Inside the robot's base a 750 W servo hangs with its shaft up and drives the first axis by belt. This part holds it and should carry its heat into the iron.

From the motor's axis and flange face: pilot Ø70, four 5.5 mm holes on a 90 circle, body 80 mm square. The pulley's lower flange starts 14.5 mm above the flange face. The base offers two pads that look to the rear, 43.4 mm behind the axis and from 42 mm out on either side. Each has two M6 threads, 50 mm out, 14 and 38 mm below the flange face.

The belt pulls forward, with about 230 N at peak torque, gear losses included. A fitter must be able to draw the motor back by some 3 mm to tension it, then fix it firmly, working through a rear opening 120 mm wide. 200 a year.

One leg must lie flat on the motor and one stand against the pads, so the part is an angle. I saw it 116 mm long, to pass the 120 mm opening, from 100 × 60 × 12 aluminium angle. That leaves one bore and some holes to machine. Thick 6061 leads the heat well, and 12 mm stays 2.5 mm under the pulley's flange.

The level leg has a Ø70 bore for the pilot and four M5 threads, so the motor is screwed on from below without nuts.

The upright leg hangs behind the pads. Two M6 jack screws in it press on them and draw the motor back, against the belt. Shims then fill the gap, and four M6 screws clamp leg, shims and pads together. The tension therefore rests on solid metal rather than on friction in slots, and the heat has a path. The holes are drilled in a jig.

The model, in CadQuery:

```python
"""J1 motor bracket. Leads the J1 motor's heat into the base. From the hatch, two jack screws draw it back to tension the belt; then it is shimmed and screwed down.
The origin is the angle's outer corner, midway along its length; x points forward, y down. The motor's axis lies at x = 57.4, z = 0, and its flange face at y = 12."""

import math
import cadquery as cq

BRACKET_X, BRACKET_Z, BRACKET, BRACKET_HALF = -120, 184, (100, 60, 12), 58  # J1 motor bracket: its inside corner, and the legs and wall of its angle
PAD_Y = 42
PAD_Z = (136, 180)
PAD_MIDDLE = (PAD_Y + BRACKET_HALF) / 2
M750 = (70, 90, 5)  # pilot, pcd, m
J1_BELT = (5, 65, 30, 40)  # pitch, teeth, small, large


def centres(pitch, teeth, small, large):
    """The distance between the two pulleys that a belt's length gives."""
    spare = pitch * (teeth - (small + large) / 2)
    return (spare + math.sqrt(spare ** 2 - 2 * (pitch * (large - small) / math.pi) ** 2)) / 4


CLEARANCE = {3: 3.4, 4: 4.5, 5: 5.5, 6: 6.6, 8: 9}

top, leg, wall = BRACKET
pilot_d, pcd, motor_m = M750
motor_x = -centres(*J1_BELT) - BRACKET_X + wall
screws_y = BRACKET_Z + wall - sum(PAD_Z) / 2

motor_face = cq.Workplane("XZ", origin=(motor_x, 0, 0))
pilot = motor_face.circle(pilot_d / 2).extrude(-wall)
motor_screws = motor_face.polarArray(pcd / 2, 45, 360, 4).circle(motor_m / 2).extrude(-wall)

rear = cq.Workplane("YZ", origin=(0, screws_y, 0))
jack_screws = rear.pushPoints([(0, way * PAD_MIDDLE) for way in (-1, 1)]).circle(6 / 2).extrude(wall)
bracket_screws = rear.rarray(24, 2 * PAD_MIDDLE, 2, 2).circle(CLEARANCE[6] / 2).extrude(wall)

bracket = (
    cq.Workplane("XY")
    .polyline([(0, 0), (top, 0), (top, wall), (wall, wall), (wall, leg), (0, leg)])
    .close()
    .extrude(BRACKET_HALF, both=True)
    .cut(pilot)
    .cut(motor_screws)
    .cut(jack_screws)
    .cut(bracket_screws)
)
bracket = (
    bracket.edges("%CIRCLE")
    .edges(cq.selectors.RadiusNthSelector(-1))
    .edges(">Y")
    .chamfer(0.5)
)

result = bracket
```
